On the shaft of a pool robot's gearmotor sits the first half of a sliding coupling. The shaft is 8 mm thick, with a flat that leaves 7 mm over its last 11.6 mm. The seal housing ends 12.5 mm behind the shaft's tip and stands still. The coupling's middle block, of PP, is 18 × 22 mm outside and takes up the last 9.5 mm. Its window is 12.2 × 16 mm, and it must slide 1 mm each way along the 16 mm side while it carries up to 1 N m at 100 rpm. It must not creep back to the seal. The roller's own hub, which turns with the coupling, stands 0.5 mm beyond the shaft's tip. All this runs flooded, with some sand. Two per robot make 40,000 a year.

Acetal slides well on PP, even wet, and keeps its size in water, so I mould the hub in it.

The block is 12 × 14 mm: 0.1 mm of play on each driving face, and 1 mm of travel at each end. At 1 N m the driving faces see only about 5 MPa. The bore's flat sees more, about 39 MPa at its edge if it bears along the whole length, so the hub uses nearly all of the shaft's flat, 11.5 mm. For that the bore has no draft: a draft of 0.55° would leave the flat 0.11 mm slacker at the flange than at the tip. To close that, the 3 mm of acetal over the flat would have to give by nearly 4%, at about 100 MPa, and it yields at about 65 MPa. So the bore keeps 8.06 mm, and 7.06 mm across the flat, from the lead-in to the tip. Acetal comes off a short polished core pin without draft.

A 20 mm flange, 2 mm thick, stands behind the block. It keeps the sliding piece off the seal and itself sits 1 mm clear of the housing. The hub is loose on the shaft, but it can slide back only 0.7 mm, until its bore meets the end of the shaft's flat, and then still clears the housing by 0.3 mm. Outward, the roller's hub stops it after 0.5 mm. The mould parts at the flange, and the block is drafted away from it.

The outer end has a 0.6 mm chamfer, over which the middle block slips on, and the bore has a lead-in for the shaft.

The model, in build123d:

```python
"""Drive adapter. The coupling's hub on the motor shaft. Z runs outward along the shaft, whose tip is at z = 121; its flat faces +X."""

import math
from build123d import *

CUT = Mode.SUBTRACT
MODULE = 1.5
RING_TEETH = 96
BACKLASH = 0.25
WALL = 2.8
PILOT_R = 1.35
SMALL_BOSS_R = 3.1
SMALL_PILOT_R = 1.1
COVE = WALL / 2


def rise(height, degrees):
    return abs(height) * math.tan(math.radians(degrees))


def around(r, count, start=0):
    return [(r * math.cos(a), r * math.sin(a)) for a in (math.radians(start + 360 * k / count) for k in range(count))]


def span(plane, points):
    return [plane.from_local_coords(p) for p in points]


def turned(*points, mode=Mode.ADD):
    """Revolves an outline (r, z) about Z; a third number rounds that corner."""
    with BuildSketch(Plane.XZ) as outline:
        Polygon(*(p[:2] for p in points), align=None)
        for r, z, radius in (p for p in points if len(p) > 2):
            fillet(outline.vertices().sort_by_distance((r, z, 0))[0], radius)
    revolve(outline.sketch, Axis.Z, mode=mode)


def cone(r, z0, z1, draft=0.0, at=(0, 0), plane=Plane.XY):
    """Radius r at z0; it narrows toward z1 by the draft, or widens if that is negative."""
    start = Plane(plane.from_local_coords((*at, z0)), x_dir=plane.x_dir, z_dir=plane.z_dir * math.copysign(1, z1 - z0))
    return Solid.make_cone(r, r - rise(z1 - z0, draft), abs(z1 - z0), start) if draft else Solid.make_cylinder(r, abs(z1 - z0), start)


def posts(places, r, z0, z1, draft=-1.0, mode=Mode.ADD, plane=Plane.XY):
    """Bosses, with radius r at their tip z0."""
    add([cone(r, z0, z1, draft, at, plane) for at in places], mode=mode)


def holes(places, r, z0, z1, draft=0.0, plane=Plane.XY):
    """Holes, with radius r at their mouth z0."""
    posts(places, r, z0, z1, draft, CUT, plane)


def bores(places, *profile, plane=Plane.XY):
    """Stepped holes, by the (r, z) along their wall."""
    wall = [(0, profile[0][1]), *profile, (0, profile[-1][1])]
    tool = Solid.revolve(Face(Wire.make_polygon(span(Plane.XZ, wall))), 360, Axis.Z)
    add([plane * Pos(*at) * tool for at in places], mode=CUT)


def pilots(places, z0, z1, r=PILOT_R, plane=Plane.XY):
    """Pilot holes for thread-forming screws, with a lead-in at z0."""
    bores(places, (r + 0.5, z0), (r + 0.03, z0 + math.copysign(0.5, z1 - z0)), (r + 0.03 - rise(z1 - z0, 0.55), z1), plane=plane)


def tapered(w, d, r, z0, z1, draft=0.0, at=(0, 0)):
    """A rounded block, w by d at z0, that narrows toward z1 by the draft."""
    def rim(z, inset):
        sharp = Wire.make_rect(w - 2 * inset, d - 2 * inset)
        return sharp.fillet_2d(max(r - inset, 0.2), sharp.vertices()).translate((*at, z))
    return Solid.make_loft([rim(z0, 0), rim(z1, rise(z1 - z0, draft))], ruled=True)


def prism(points, z0, z1, plane=Plane.XY):
    return Solid.extrude(Face(Wire.make_polygon(span(plane.offset(z0), points))), plane.z_dir * (z1 - z0))


RIM_R, RIM_Z = (77.5, 77), (153, 190.5)  # radius and place of its two ends
TYRE_KEYS = 6
TEETH_Z, WEB_Z = (161, 169), 173
PLATE_R = 74
WHEEL_BEARING, HUB_BEARING, WHEEL_BEARING_Z = (20, 23.8, 32, 7), (17, 21.2, 30, 7), (164, 179)  # 6804 and 6903: bore, inner ring, outside, width
VENT_CIRCLE_R = 65.5
VENT_R = 4
STUB_END = WHEEL_BEARING_Z[1] + HUB_BEARING[3]
DISC_SCREWS, DISC_SEAT_Z = around(31, 3, -14), 186
RIM_GATE = around(25, 1, 46)[0]  # a stub beside the wheel's hub that the sprue is cut from
PRESS = 0.045  # a bearing seat is this much tight a side; the rings lie between shoulders, so a slack moulding does no harm
SEAT_LEAD = 0.4
SEAT_SHOULDER = 0.7
SHAFT_R, SHAFT_FLAT = 4, 3  # 8 mm shafts with a flat, 7 across


def gear_outline(teeth, addendum, dedendum, thicker):
    """Involute teeth at 20 degrees, one of them on +X."""
    pitch = MODULE * teeth / 2
    base, tip, root = pitch * math.cos(math.radians(20)), pitch + addendum * MODULE, pitch - dedendum * MODULE
    involute = lambda r: math.tan(a := math.acos(min(base / r, 1))) - a
    half = lambda r: (math.pi * MODULE / 2 + thicker) / (2 * pitch) + involute(pitch) - involute(r)
    spot = lambda r, a: Vector(r * math.cos(a), r * math.sin(a))
    edges = []
    for k in range(teeth):
        a, b = 2 * math.pi * k / teeth, 2 * math.pi * (k + 1) / teeth
        start = max(base, root)
        up, down = ([spot(r, a + s * half(r)) for r in (start, (start + tip) / 2, tip)] for s in (-1, 1))
        line = [down[0], spot(root, a + half(root)), spot(root, b - half(root)), spot(start, b - half(start))]
        edges += [Edge.make_three_point_arc(*up), Edge.make_line(up[2], down[2]), Edge.make_three_point_arc(*down[::-1])]
        edges += [Edge.make_line(p, q) for p, q in zip(line, line[1:]) if (p - q).length > 1e-6]
    return Face(Wire(edges))


def d_bore(z0, z1, draft=0.0):
    """A bore for a flatted shaft, which opens toward z1 by the draft."""
    flat, grow = SHAFT_FLAT + 0.03, rise(z1 - z0, draft)
    add(cone(SHAFT_R + 0.03, z0, z1, -draft) - prism([(flat, z0), (flat + grow, z1), (10, z1), (10, z0)], -10, 10, Plane.XZ), mode=CUT)


def keys(r, z0, z1, size):
    """The half-round keys between rim and tyre, broader at z1."""
    return [cone(size, z1, z0, 0.6, at) for at in around(r, TYRE_KEYS, 30)]


def make_wheel_rim():
    (r0, r1), (z0, z1), seat, small = RIM_R, RIM_Z, WHEEL_BEARING[2] / 2 - PRESS, HUB_BEARING[2] / 2 - PRESS
    inner, outer = WHEEL_BEARING_Z[0] + WHEEL_BEARING[3], WHEEL_BEARING_Z[1]
    with BuildPart() as rim:
        turned((r0, z0), (r1, z1), (r1 - 2.4, z1), (r1 - 2.8, TEETH_Z[1] + 3, COVE), (68, TEETH_Z[1] + 3, COVE), (65, WEB_Z + 3, 3 * COVE), (small + 2.8, WEB_Z + 3, COVE), (small + 2.6, STUB_END),
               (small + SEAT_LEAD, STUB_END), (small, STUB_END - SEAT_LEAD), (small, outer), (small - SEAT_SHOULDER, outer), (small - SEAT_SHOULDER + 0.1, WEB_Z),
               (seat - SEAT_SHOULDER, inner), (seat, inner), (seat, WHEEL_BEARING_Z[0] + SEAT_LEAD),
               (seat + SEAT_LEAD, WHEEL_BEARING_Z[0]), (seat + 2.4, WHEEL_BEARING_Z[0]), (seat + 2.6, WEB_Z, COVE), (63.5, WEB_Z, COVE), (66.5, TEETH_Z[1], 3 * COVE), (70, TEETH_Z[1]), (70, TEETH_Z[0]),
               (PLATE_R + 0.6, TEETH_Z[0], 0.6), (PLATE_R + 0.7, z0))
        with BuildSketch(Plane.XY.offset(TEETH_Z[0])) as gaps:
            add(gear_outline(RING_TEETH, 1.25, 0.9, BACKLASH / 2))
            Circle(60, mode=CUT)
        extrude(gaps.sketch, TEETH_Z[1] - TEETH_Z[0], dir=(0, 0, 1), mode=CUT)
        for k in range(6):  # ribs from the hub out
            with Locations(Rot(0, 0, 16 + 60 * k)):
                add(tapered(59, 1.8, 0.5, WEB_Z + 10, WEB_Z - 1.5, -1, (46, 0)) - cone(65, TEETH_Z[1], WEB_Z + 1))
        posts(DISC_SCREWS, SMALL_BOSS_R, DISC_SEAT_Z, WEB_Z + 2)
        pilots(DISC_SCREWS, DISC_SEAT_Z, WEB_Z + 2.5, SMALL_PILOT_R)
        posts([RIM_GATE], 1.9, z1, WEB_Z + 2)
        holes(around(VENT_CIRCLE_R, 6, 46), VENT_R, TEETH_Z[1] - 1, WEB_Z + 4)  # vents and drains
        add(keys(r1 + 1.2, z1 - 17, z1 + 1, 2.2), mode=CUT)
    return rim.part


MOTOR_SHAFT_END = 121
ADAPTER = (12, 14)
COUPLING_Z = (111.5, MOTOR_SHAFT_END)
rim = make_wheel_rim()  # the robot's wheel rim, which the adapter doesn't use

z0, z1 = COUPLING_Z
with BuildPart() as adapter:
    add(tapered(*ADAPTER, 1.5, z0, z1, 0.6))
    chamfer(adapter.edges().group_by(Axis.Z)[-1], 0.6)
    posts([(0, 0)], ADAPTER[1] / 2 + 3, z0, z0 - 2, 0.6)
    d_bore(z1, z0 - 2)  # without draft, so that the flat bears along its whole length
    holes([(0, 0)], SHAFT_R + 0.6, z0 - 2, z0 - 1.4, 45)

result = adapter.part
```
